A slewing ring 2,090 mm in outside diameter needs a flat, centring seat on a welded base flange. The flange is 40 mm thick with a radius of 1,050 mm. Design the seat as equal segments, four to a machine, so 120 a year.

The ring's underside is flat from radius 982 to 1,037 mm. Outside that it steps up 5 mm, and the step's cylinder at radius 1,037 is its centring face. It is held by 36 M16 screws on radius 1,020, at 5°, 15° and so on. On the same radius one 16 mm dowel stands at 70°, and 6 mm grease ways enter from below at 10°, 190°, 230° and 310°. The ring puts up to 60 kN down and 22.6 kN m of tilt on the seat. The finished ring must sit true to other faces on the same flange.

A full ring cut from plate would waste its middle, so the seat is four 90° segments of S355, laser-cut. Each stops 0.05° short at both ends, which leaves a gap of under 2 mm to the next. They are welded down first and milled afterwards, in one set-up with the flange's other faces, so welding distortion is cut away.

The finished seat is 9.5 mm thick from radius 990 to 1,037.2. There a lip rises 4 mm, inside the ring's 5 mm step, so the ring rests on the flat and not on the lip. Radial play is 0.2 mm, and a 1 mm chamfer leads the ring in.

Every segment has the same thirteen 17.5 mm holes: nine for screws, one for the dowel position and three that cover all grease ways. Any segment then fits any quarter.

CAD program (build123d, mm):

```python
"""Base seat."""

import math
from build123d import *

CLEAR = {4: 4.5, 5: 5.5, 6: 6.6, 8: 9, 10: 11, 12: 13.5, 16: 17.5, 20: 22}  # ISO 273 medium
LEAD_IN = 1
SEAT_T = 9.5
OUTER_BOLT_R = 1020
SLEW_BOLTS = 36
BOLT_ANGLES = [(k + 0.5) * 360 / SLEW_BOLTS for k in range(SLEW_BOLTS)]
GREASE_ANGLES = (190, 230, 10, 310)
DOWEL_ANGLE = 70
BASE_SEAT = (990, 1045)
SEAT_GAP = 0.05
OUTER_PILOT = 1037
LIP_H = 4
LIP_PLAY = 0.2
OUTER_LIP = OUTER_PILOT + LIP_PLAY


def polar(r, angle):
    return r * math.cos(math.radians(angle)), r * math.sin(math.radians(angle))


def half_section(points):
    """An outline of (radius, height) points, to be revolved about Z."""
    with BuildSketch(Plane.XZ) as s:
        Polygon(*points, align=None)
    return s.sketch


BASE_SEAT_HOLES = [polar(OUTER_BOLT_R, a) for a in sorted({*BOLT_ANGLES[:SLEW_BOLTS // 4], *(a % 90 for a in (DOWEL_ANGLE, *GREASE_ANGLES))})]


def seat_segment(plain, rim, lip, holes):
    """Its back on z = 0; the centring lip stands from radius lip out or in to the rim."""
    top, lead = SEAT_T + LIP_H, math.copysign(LEAD_IN, rim - lip)
    section = half_section([(plain, 0), (rim, 0), (rim, top), (lip + lead, top), (lip, top - LEAD_IN), (lip, SEAT_T), (plain, SEAT_T)])
    with BuildPart() as p:
        revolve(Rot(0, 0, SEAT_GAP) * section, Axis.Z, 90 - 2 * SEAT_GAP)
        with Locations(*holes):
            Hole(CLEAR[16] / 2)
    return p.part


result = seat_segment(*BASE_SEAT, OUTER_LIP, BASE_SEAT_HOLES)
```
